Loose leads lie behind the encoder of a servo motor, 7.4 mm above its board, and this cap must keep them off a turning M4 screw head that rises 3.9 mm above the board. The board is round, 60 mm across, with two ears 12 mm wide for M3 screws at 33.5 mm on +y and -y that also hold the cap and clamp the board; four posts leave the cap a 60.1 mm circle. Seen from the rear, counter-clockwise from +x, a 14-way plug 19.8 mm wide faces outward at 160 degrees and a 2-way plug 4.8 mm wide at 210 degrees, on sockets 4.3 mm high. Both are plugged in before the cap goes on, and turn with the board by up to 3 degrees during adjustment; it is about 110 C there, and 6,000 caps are needed a year.

The cap has to fit between a turning screw and the leads. A room 5.2 mm high clears the screw head by 1.3 mm, and a 1.5 mm roof brings the total to 6.7 mm, under the leads.

It is moulded in PPS-GF40, which stays stiff at 110 C and insulates. The rim is 60 mm across, so the posts centre it with 0.05 mm of play. Two ears, 3 mm thick, take the screws and press the board down.

The windows for the plugs are open at the rim, so the cap drops over leads that are already connected. Each is 3 mm wider than its socket. Three degrees at the wall's radius of 28.5 mm is 1.5 mm, so the plugs can follow the board while the cap stays still. At 4.6 mm high the windows leave the roof whole. Walls and windows are drafted toward the rim, where the mould parts.

The part in FreeCAD (millimetres):

```python
"""Encoder cap. It shuts the turning hub and the 5 V board off from the leads, and clamps the board."""

import math
import FreeCAD as App
import Part
from FreeCAD import Vector

SMALL_BLEND = 0.5
CLEARANCE = {3: 3.4, 4: 4.5}
ENCODER_SCREW_R = 33.5
SWITCH_ANGLE = -30
CARRIER_D = 60
EAR_D = 9
CAP_WALL, CAP_ROOM, CAP_EAR_T = 1.5, 5.2, 3
SIGNAL_SOCKET = (4.2, 4.3)
FEEDBACK_ANGLE = 20
SIGNAL_PITCH = 1.25
FEEDBACK_WAYS = 14
THERMAL_WAYS = 2
ORIGIN, Z_AXIS = Vector(0, 0, 0), Vector(0, 0, 1)


def drafted_bar(length, width, height, draft):
    """A bar along x, centred on z, whose long sides lean in by the draft angle."""
    low = width / 2
    high = low - height * math.tan(math.radians(draft))
    x = -length / 2
    profile = Part.makePolygon([
        Vector(x, -low, 0),
        Vector(x, low, 0),
        Vector(x, high, height),
        Vector(x, -high, height),
        Vector(x, -low, 0),
    ])
    return Part.Face(profile).extrude(Vector(length, 0, 0))


def blended_cone(r_low, r_high, height, blend):
    """A cone on z = 0 with its top edge rounded."""
    cone = Part.makeCone(r_low, r_high, height)
    top = [e for e in cone.Edges if abs(e.CenterOfMass.z - height) < 1e-4]
    return cone.makeFillet(blend, top)


ENCODER_SCREWS = [(0, ENCODER_SCREW_R), (0, -ENCODER_SCREW_R)]
CAP_H, CAP_DRAFT = CAP_ROOM + CAP_WALL, 1


def cap_room():
    """The room over the board, with a window for each plug."""
    inside = CARRIER_D / 2 - CAP_WALL
    room = blended_cone(inside, inside - 0.1, CAP_ROOM, SMALL_BLEND)
    windows = []
    for angle, ways in ((FEEDBACK_ANGLE, FEEDBACK_WAYS), (SWITCH_ANGLE, THERMAL_WAYS)):
        window = drafted_bar(10, signal_width(ways) + 3, SIGNAL_SOCKET[1] + 0.3, 3)
        window.translate(Vector(inside - 1, 0, 0))
        windows.append(window.rotated(ORIGIN, Z_AXIS, 180 - angle))
    return room.multiFuse(windows).removeSplitter()


def signal_width(ways):
    return SIGNAL_PITCH * (ways - 1) + 4.5


def cap_ears():
    """The drafted slot through both screws."""
    bar = drafted_bar(2 * ENCODER_SCREW_R, EAR_D, CAP_EAR_T, CAP_DRAFT).rotated(ORIGIN, Z_AXIS, 90)
    top_r = EAR_D / 2 - CAP_EAR_T * math.tan(math.radians(CAP_DRAFT))
    end = Part.makeCone(EAR_D / 2, top_r, CAP_EAR_T, Vector(0, ENCODER_SCREW_R, 0), Z_AXIS, 180)
    return bar.multiFuse([end, end.rotated(ORIGIN, Z_AXIS, 180)]).removeSplitter()


cap = blended_cone(
    CARRIER_D / 2,
    CARRIER_D / 2 - CAP_H * math.tan(math.radians(CAP_DRAFT)),
    CAP_H,
    CAP_WALL + SMALL_BLEND,
)
cap = cap.fuse(cap_ears()).removeSplitter()
cap = cap.cut(cap_room())
for x, y in ENCODER_SCREWS:
    cap = cap.cut(Part.makeCone(CLEARANCE[3] / 2, CLEARANCE[3] / 2 + 0.05, CAP_EAR_T, Vector(x, y, 0)))

result = cap.removeSplitter()
Part.show(result)
```
